This part closes the drive end of a servo motor and bolts it to the machine, whose face (the datum) has a recess for a 114.3 mm pilot 3 mm high, with bolts for four 11.1 mm holes on 177.8 mm or four 3/8-16 threads on 149.2 mm, all on the diagonals. Behind the datum it holds a steel bearing ring, 72.1 mm across and 25 mm long from 0 mm, and at 68 mm it meets a 146 mm square frame with a 132.9 × 7 mm O-ring spigot, a 3 mm dowel at (-66, 53.5) and four M6 bolts at 81 mm radius that end at 58.5 mm; copper end turns fill the space out to 59 mm radius and forward to 34.5 mm. It carries 892 N radially at 13.5 mm, 360 N axially and 26 N m, in washdown spray and at about 105 °C, and 2,000 are needed a year.

The bell needs a stiff bearing hub, a hollow for the end turns and a precise face. At 2,000 a year I gravity die cast it in A356 with 2° of draft, then turn the fits.

The hub is 88 mm across, 8 mm of wall round the 72 mm bore, and ends at 30 mm, 4.5 mm short of the copper. The ring stops against a 66 mm lip in front, and a circlip groove behind keeps it there if the shrink fit loosens with heat.

Pockets in the four corners let bolts in behind ears 11 mm thick, whose backs are milled flat. The 3/8-16 holes break into the pockets, so their full thread is 11 mm long.

At the rear a 10 mm rim is tapped through for the M6 bolts, which engage about 9.5 mm. The 133 mm register is 7.5 mm deep, so the faces meet before the spigot bottoms, and its flared mouth eases the O-ring in.

The model, in CadQuery:

```python
"""Front bell."""

import math
import cadquery as cq

SIDE = 146
HALF = SIDE / 2
CORNER = 10.5
BELL_LENGTH = 68
DRAFT = 2  # gravity die casting
SLOPE = math.tan(math.radians(DRAFT))
STOCK = 2  # on the machined faces of the castings
LEAD_IN = 0.5
REGISTER_D = 133
REGISTER_DEPTH = 7.5
REGISTER_MOUTH = (0.6, 1.6)  # 20 degree lead-in for the O-ring
CAVITY_D = 129
TIE_RADIUS = 81
FRONT_DOWEL_XY = (-66, 53.5)
DOWEL_SOCKET_D, DOWEL_SOCKET_DEPTH = 3.3, 5.5
FLANGE_CORNER = 3
EAR = 11
RIM = 10
POCKET_FLOOR = 73.5  # from the axis, on the diagonals
RELIEF_FLOOR, RELIEF_WIDTH = 72.3, 11
BOLT_CIRCLE, BOLT_HOLE = 177.8, 11.1
C_FACE_CIRCLE = 149.2  # NEMA 143TC: four 3/8-16 UNC on 5.875 inch
C_FACE_THREAD, C_FACE_PITCH, C_FACE_DRILL, C_FACE_DEPTH = 9.525, 25.4 / 16, 8, 16
PILOT_D, PILOT_HEIGHT = 114.3, 3  # NEMA 143TC pilot
BELL_WALL = 16
BELL_HUB_D, BELL_HUB_END, BELL_LIP_D = 88, 30, 66
FRONT_SEAT_D = 72
FRONT_SEAT_LENGTH = 25
SEAT_CLIP = (75, 2.5, 2.65)  # DIN 472, behind the front ring
DRILL_POINT = math.tan(math.radians(20)) / 2  # of a 140 degree drill, by its diameter
M6_TIE = (6, 1, 5, 12.5, 12)
C_FACE = (C_FACE_THREAD, C_FACE_PITCH, C_FACE_DRILL, C_FACE_DEPTH, 21)


def polar(radius, angle):
    return radius * math.cos(math.radians(angle)), radius * math.sin(math.radians(angle))


def around(radius, count, start):
    return [polar(radius, start + k * 360 / count) for k in range(count)]


TIE_PLACES = around(TIE_RADIUS, 4, 45)


def half_section(*points):
    """The (radius, z) outline of a round feature."""
    return cq.Workplane("XZ").polyline(points).close()


def rounded_section(points, corners, radius):
    """The same, with the selected corners rounded."""
    section = cq.Sketch().polygon(points + points[:1]).vertices(corners).fillet(radius)
    return cq.Workplane("XZ").placeSketch(section)


def octagon(side, corner, z, height):
    return (
        cq.Workplane("XY", origin=(0, 0, z))
        .rect(side, side)
        .extrude(height)
        .edges("|Z")
        .chamfer(corner)
    )


def tapped(hole):
    """What a drill and a tap take out, up from z = 0."""
    thread, _, drill, thread_depth, drill_depth = hole
    return half_section(
        (0, 0),
        (thread / 2, 0),
        (thread / 2, thread_depth),
        (drill / 2, thread_depth),
        (drill / 2, drill_depth),
        (0, drill_depth + drill * DRILL_POINT),
    ).revolve(360, (0, 0, 0), (0, 1, 0))


# Flange face and pilot
waist = BELL_LENGTH / 2
pilot = (
    cq.Workplane("XY", origin=(0, 0, -PILOT_HEIGHT))
    .circle(PILOT_D / 2)
    .extrude(PILOT_HEIGHT)
    .faces("<Z")
    .edges()
    .chamfer(LEAD_IN)
)
bell = (
    octagon(SIDE, FLANGE_CORNER, 0, waist)
    .union(octagon(SIDE, CORNER, waist, BELL_LENGTH - waist))
    .union(pilot)
)

# Corner pockets for the mounting bolts, drafted for slides on the diagonals
ear, rim, reach = EAR + STOCK, BELL_LENGTH - RIM, SIDE / 4
pocket = rounded_section(
    [
        (POCKET_FLOOR, ear),
        (POCKET_FLOOR + reach, ear - reach * SLOPE),
        (POCKET_FLOOR + reach, rim + reach * SLOPE),
        (POCKET_FLOOR, rim),
    ],
    "<X",
    1.5,
).extrude(HALF, both=True)

# The back of each ear is milled flat, which leaves a relief in the pocket's floor
relief = (
    cq.Workplane("XY")
    .box(HALF, SIDE, RELIEF_WIDTH, centered=(False, True, False))
    .translate((RELIEF_FLOOR, 0, EAR))
)
for angle in range(45, 360, 90):
    bell = bell.cut(pocket.rotate((0, 0, 0), (0, 0, 1), angle))
    bell = bell.cut(relief.rotate((0, 0, 0), (0, 0, 1), angle))

# Room for the front end turns, with the bearing hub on its floor
back, hub_end = BELL_LENGTH + STOCK, BELL_HUB_END + STOCK
room, hub = CAVITY_D / 2, BELL_HUB_D / 2
core = rounded_section(
    [
        (0, back),
        (room, back),
        (room - (back - BELL_WALL) * SLOPE, BELL_WALL),
        (hub + (hub_end - BELL_WALL) * SLOPE, BELL_WALL),
        (hub + STOCK * SLOPE, BELL_HUB_END),
        (0, BELL_HUB_END),
    ],
    "<Y",
    4,
).revolve(360, (0, 0, 0), (0, 1, 0))
bell = bell.cut(core)

# Rear register, and the bore for the seat ring with its circlip groove
register, (flare, run) = REGISTER_D / 2, REGISTER_MOUTH
register_bore = half_section(
    (0, BELL_LENGTH),
    (register + flare, BELL_LENGTH),
    (register, BELL_LENGTH - run),
    (register, BELL_LENGTH - REGISTER_DEPTH),
    (0, BELL_LENGTH - REGISTER_DEPTH),
).revolve(360, (0, 0, 0), (0, 1, 0))
lip, seat = BELL_LIP_D / 2, FRONT_SEAT_D / 2
seat_bore = half_section(
    (0, -PILOT_HEIGHT),
    (lip, -PILOT_HEIGHT),
    (lip, 0),
    (seat, 0),
    (seat, BELL_HUB_END - LEAD_IN),
    (seat + LEAD_IN, BELL_HUB_END),
    (0, BELL_HUB_END),
).revolve(360, (0, 0, 0), (0, 1, 0))
groove = (
    cq.Workplane("XY", origin=(0, 0, FRONT_SEAT_LENGTH))
    .circle(SEAT_CLIP[0] / 2)
    .extrude(SEAT_CLIP[2])
)
bell = bell.cut(register_bore).cut(seat_bore).cut(groove)

bolt_holes = (
    cq.Workplane("XY")
    .pushPoints(around(BOLT_CIRCLE / 2, 4, 45))
    .circle(BOLT_HOLE / 2)
    .extrude(EAR + 1)
)
bell = bell.cut(bolt_holes)
for x, y in around(C_FACE_CIRCLE / 2, 4, 45):
    bell = bell.cut(tapped(C_FACE).translate((x, y, 0)))

tie_holes = (
    cq.Workplane("XY", origin=(0, 0, BELL_LENGTH))
    .pushPoints(TIE_PLACES)
    .circle(M6_TIE[0] / 2)
    .extrude(-(RIM + 1))  # tapped through for the tie bolts
)
dowel_socket = (
    cq.Workplane("XY", origin=(0, 0, BELL_LENGTH))
    .pushPoints([FRONT_DOWEL_XY])
    .circle(DOWEL_SOCKET_D / 2)
    .extrude(-DOWEL_SOCKET_DEPTH)
)
bell = bell.cut(tie_holes).cut(dowel_socket)

result = bell
```
